On the back of a sewer crawler, a ring locks the tether's coupling nut. Two links, one on each side, must keep that ring from turning; 120 a year. One shape should serve both sides.

The upper end fits on a 6 mm hinge bolt, against the outer face of a fork ear 27 mm from the centre plane. The ear reaches 7 mm below the bolt. A 12 mm shim lies on the link there.

The lower end lies on a flat of the ring, 13 mm from the centre plane, and is held by an M4 cap screw with a 7 mm head. The two hole centres are 36.9 mm apart, seen from the side.

The link doesn't move in use and carries none of the tether's pull, only the twist that would loosen the nut. It hangs in the open, in sewage and grit.

The two seats are parallel but 14 mm apart, so the link is a strap with a joggle. It is laser cut from 2 mm stainless 304 and bent twice by 60°; both bends have a 2 mm inside radius, equal to the thickness.

The first bend comes 12.5 mm below the hinge. That is past the ear's lower edge at 7 mm and leaves a flat seat for the shim. The slope then takes 14 / tan 60° = 8.1 mm of length, so more than 15 mm remains for the flat lower end and its screw head.

The strap is 10 mm wide with round ends. The upper hole is 6.2 mm and the lower one 4.5 mm, which gives enough play for small bending errors. The outline is symmetrical about its length, so the same piece turned round fits the other side.

The model, in FreeCAD:

```python
"""Tail link. A joggled strap from the hinge bolt to the link ring, which it keeps from turning. Origin: the upper eye, inner face; x runs down the strap."""

import math
import FreeCAD as App
import Part
from FreeCAD import Vector

TAIL_HALF = 27
TAIL_PIVOT = (-242, 15)
PLUG_Z = -21
PLUG_LINK_Y = -234
RING_FLAT = 13
LINK_T = 2
LINK_W = 10
LINK_R = 2
LINK_ANGLE = 60
LINK_KNEE = 12.5
LINK_L = math.hypot(PLUG_LINK_Y - TAIL_PIVOT[0], PLUG_Z - TAIL_PIVOT[1])
CLEAR = {2: 2.4, 2.5: 2.9, 3: 3.4, 4: 4.5, 5: 5.5, 6: 6.6}


def outline(y, *corners):
    """A closed outline in the XZ plane at y. A corner may carry a radius: (x, z, 3)."""
    points, runs = [Vector(c[0], y, c[1]) for c in corners], []
    for k, (corner, p) in enumerate(zip(corners, points)):
        if len(corner) == 2:
            runs.append([p])
            continue
        size = corner[2]
        back = (points[k - 1] - p).normalize()
        on = (points[(k + 1) % len(points)] - p).normalize()
        half = back.getAngle(on) / 2
        leg = size / math.tan(half)
        middle = p + (back + on).normalize() * (size / math.sin(half) - size)
        runs.append([p + back * leg, middle, p + on * leg])
    edges = []
    for run, following in zip(runs, runs[1:] + runs[:1]):
        if len(run) == 3:
            edges.append(Part.Arc(*run).toShape())
        edges.append(Part.LineSegment(run[-1], following[0]).toShape())
    return Part.Face(Part.Wire(edges))


drop = TAIL_HALF - RING_FLAT
a, t, r = math.radians(LINK_ANGLE), LINK_T, LINK_R
run, lean = drop / math.tan(a), t * math.tan(a / 2)

# The joggled strip, oversize in length and width
strip = outline(-LINK_W,
                (-LINK_W, 0), (LINK_KNEE - lean / 2, 0, r), (LINK_KNEE + run - lean / 2, -drop, r + t), (LINK_L + LINK_W, -drop), (LINK_L + LINK_W, t - drop),
                (LINK_KNEE + run + lean / 2, t - drop, r), (LINK_KNEE + lean / 2, t, r + t), (-LINK_W, t)).extrude(Vector(0, 2 * LINK_W, 0))

# The round-ended plan shape trims it to size
w = LINK_W / 2
low, height = -drop - 1, drop + t + 2
slot = Part.Face(Part.Wire([
    Part.LineSegment(Vector(0, -w, low), Vector(LINK_L, -w, low)).toShape(),
    Part.Arc(Vector(LINK_L, -w, low), Vector(LINK_L + w, 0, low), Vector(LINK_L, w, low)).toShape(),
    Part.LineSegment(Vector(LINK_L, w, low), Vector(0, w, low)).toShape(),
    Part.Arc(Vector(0, w, low), Vector(-w, 0, low), Vector(0, -w, low)).toShape(),
])).extrude(Vector(0, 0, height))
link = strip.common(slot)

# The eyes
link = link.cut(Part.makeCylinder(3.1, height, Vector(0, 0, low)))
link = link.cut(Part.makeCylinder(CLEAR[4] / 2, height, Vector(LINK_L, 0, low)))

result = link
Part.show(result)
```
